We buy ball transfer units meant for pressing into a hole and need a seat for them, 60 a year. The unit's body is 24 mm in diameter and 12 mm deep, under a rim 31 mm across.

Your part lies on the flat top of a cup; take the centre of that face as datum. The rim's underside must end up 7 mm above it. The cup has a 29.4 mm hole in the middle, open right through. A single M3 screw comes up from below, 23 mm off centre, and reaches 4 mm above the face. It is all that holds your part down.

The unit carries 13.2 N at most, pressing it into its seat. Dirt and liquid come past it, and printed holes in our shop vary by a tenth or two.

A plain press fit won't work if holes vary by a tenth or two: one unit would drop out and the next would split the ring. I make the bore 24.4 mm and let six small ribs stand into it, to 23.8 mm across. They crush by 0.1 mm a side and grip. In a hole 0.2 mm too wide they only touch; the unit's load, which presses it into the seat, then has to keep it there, and without load it can drop out. So a unit that slides in by hand must be bonded, with a dab of epoxy on the wall between the ribs. A cone at the mouth leads the unit in.

The body is a 7 mm disc, which puts the rim at its height. A spigot 29 mm in diameter and 6 mm long centres it in the cup and lengthens the seat to 13 mm, more than the unit's 12. The bore is open below, so liquid runs out.

The screw ends in an M3 insert, in a hole 4 mm wide and 5.2 mm deep, closed at the top against dirt. With this hole 23 mm off centre, a diameter of 55.5 mm leaves 2.75 mm of wall outside it.

PETG is printed with the top face down and the spigot up.

The model, in CadQuery:

```python
"""Ball holder."""

import cadquery as cq

FIT = 0.2  # room a side round the bought part, between the ribs
RIBS, RIB_D, RIB_CRUSH = 6, 2, 0.1  # crush ribs that grip a bought part in a printed seat
EDGE = 0.5
INSERT_L = {3: 4, 4: 6, 5: 7}  # heat-set inserts, in holes of the thread + 1
CUP_SCREW_AT = -23
HOLDER_D, HOLDER_H = 55.5, 7
HOLDER_SPIGOT_D, HOLDER_SPIGOT_L = 29, 6
TRANSFER_D = 24


def ribbed_seat(d, depth):
    """The room for a bought part of diameter d, gripped by crush ribs."""
    ribs = (
        cq.Workplane("XY")
        .polarArray((d + RIB_D) / 2 - RIB_CRUSH, 0, 360, RIBS)
        .circle(RIB_D / 2)
        .extrude(depth)
    )
    return cq.Workplane("XY").circle(d / 2 + FIT).extrude(depth).cut(ribs)


holder = (
    cq.Workplane("XY")
    .circle(HOLDER_D / 2)
    .extrude(HOLDER_H)
    .union(cq.Workplane("XY").circle(HOLDER_SPIGOT_D / 2).extrude(-HOLDER_SPIGOT_L))
    .faces("<Z or >Z")
    .edges()
    .chamfer(EDGE)
)

# seat of the press-in ball transfer unit
seat = ribbed_seat(TRANSFER_D, HOLDER_SPIGOT_L + HOLDER_H).translate((0, 0, -HOLDER_SPIGOT_L))
lead_in = cq.Solid.makeCone(
    TRANSFER_D / 2 - EDGE,
    TRANSFER_D / 2 + EDGE,
    2 * EDGE,
    pnt=cq.Vector(0, 0, HOLDER_H - 2 * EDGE),
)
screw_hole = cq.Workplane("XY").center(CUP_SCREW_AT, 0).circle(2).extrude(INSERT_L[3] + 1.2)

result = holder.cut(seat).cut(cq.Workplane(obj=lead_in)).cut(screw_hole)
```
